A board support beside the saw rests on a post, and the post stands on an inner arm that telescopes in the part I need from you. Your part swings about a vertical pivot on the cabinet.

Heights are from the floor, lengths from the pivot axis along the arm. The pivot boss is 45 mm in diameter, from 228 to 391 mm high, between bracket plates at 173 and 392 mm. The inner arm is a tube 30 mm wide, from 280 to 330 mm high. It must be able to run past the pivot. The post stands at 552 to 1,341 mm; at full reach the inner arm's tail is at 316 mm. The post's nuts are 28 mm across.

The inner arm runs on 35 mm rollers above and below, on M8 axles with sleeves 43.4 mm long. The upper axles also carry 56 mm guide rings. End caps add 8 mm. The post carries 500 N. Quantity: 200 a year.

The inner arm has to pass the pivot, so I put a straight tube beside the boss and weld the two together. Their centres are 47.5 mm apart: half of 45 plus half of 50.

The rollers and rings set the section. They fill the height from 244 to 376.5 mm, so a 50 × 150 × 3 mm tube from 235 to 385 mm holds them. Its 44 mm inside width takes the sleeves with 0.6 mm of play. The tube is S235 steel, sawn, drilled and painted.

The axle holes are at 325 and 475 mm. The rear pair still holds the inner arm's tail at full reach. The front lower axle then carries 500 × (1,341 − 325) / 150 = 3.4 kN, or about 70 MPa on the hole edges. Bending at the pivot is only about 16 MPa. The two axles that carry no load stand 1 mm clear. The tube ends at 505 mm, which leaves about 25 mm between its cap and the post's nuts.

The part in CadQuery (millimetres):

```python
"""Swing arm. The origin lies on the floor, in the tube's middle plane; the pivot axis stands at x = 0, y = 47.5."""

import cadquery as cq

ARM_X, ARM_W, ARM_Z = (-25, 505), 50, (235, 385)
INNER_Z = (280, 330)
ARM_ROLLER = 35
UNDER_ARM, OVER_ARM = INNER_Z[0] - ARM_ROLLER / 2, INNER_Z[1] + ARM_ROLLER / 2
ARM_AXLES = [(325, UNDER_ARM - 1), (325, OVER_ARM), (475, UNDER_ARM), (475, OVER_ARM + 1)]  # the two that carry no load stand clear


def tube(span, width, z, wall):
    length, height = span[1] - span[0], z[1] - z[0]
    end = cq.Workplane("YZ", origin=(span[0], 0, sum(z) / 2))
    outer = end.rect(width, height).extrude(length).edges("|X").fillet(2 * wall)
    inner = end.rect(width - 2 * wall, height - 2 * wall).extrude(length).edges("|X").fillet(wall)
    return outer.cut(inner)


axle_holes = cq.Workplane("XZ").pushPoints(ARM_AXLES).circle(8.2 / 2).extrude(ARM_W / 2, both=True)

result = tube(ARM_X, ARM_W, ARM_Z, 3).cut(axle_holes)
```
